A small bevel pinion overhangs the end of its shaft in a robot's elbow drive. Two angular contact bearings, 20 x 42 x 12 mm, carry the shaft back to back, and something has to hold their inner rings apart.

- Shaft: 20 mm. Inner rings: 27 mm across at the shoulder.
- Each bearing's load centre lies about 19 mm from its back face. The two centres must be at least 48 mm apart to steady the pinion.
- There is room for 20 mm between the bearings.
- A separate ring, 36 mm inside, holds the outer rings apart. The difference in length between the two sets the preload, which is to be light. The bearings are ground for pairing: with spacers of equal length between them, they have that preload.
- A shaft nut clamps the stack. The shaft runs at up to 5,850 rpm in grease.
- One per robot, 12 robots a year.

The load centres settle the length. With 16 mm between the bearings they are 19 + 16 + 19 = 54 mm apart, and 4 mm of the room is left over.

It is a plain sleeve turned from C45 bar. The bore is 20.04 mm, so it slides onto the shaft without play that would upset the balance. The outside is 26 mm: that bears on the inner ring's face but stays inside its 27 mm shoulder, and leaves 5 mm all round to the outer ring's spacer. The wall is 3 mm.

The end faces matter most. They are ground to length together with the outer spacer, in one pass. The two then match far better than either could be turned to a figure, and the bearings get their light preload with no adjusting. Chamfers of 0.5 mm keep burrs off the faces.

CAD program (CadQuery, mm):

```python
"""Inner spacer."""

import cadquery as cq

LEAD_IN = 0.5
SLIP = 0.04  # is added to the bore, so that the sleeve slides onto its shaft

SPINDLE_BEARING_BORE = 20  # 7004-B-2RS
SPACER_L = 16
SPACER_WALL = 3

INNER_SPACER = (SPINDLE_BEARING_BORE + SLIP, SPINDLE_BEARING_BORE + 2 * SPACER_WALL)


def spacer(inside, outside):
    """The pair is ground to one length, which gives the bearings their light preload."""
    return (
        cq.Workplane("XY")
        .circle(outside / 2)
        .circle(inside / 2)
        .extrude(SPACER_L)
        .faces("<Z or >Z")
        .edges()
        .chamfer(LEAD_IN)
    )


sleeve = spacer(*INNER_SPACER)

result = sleeve
```
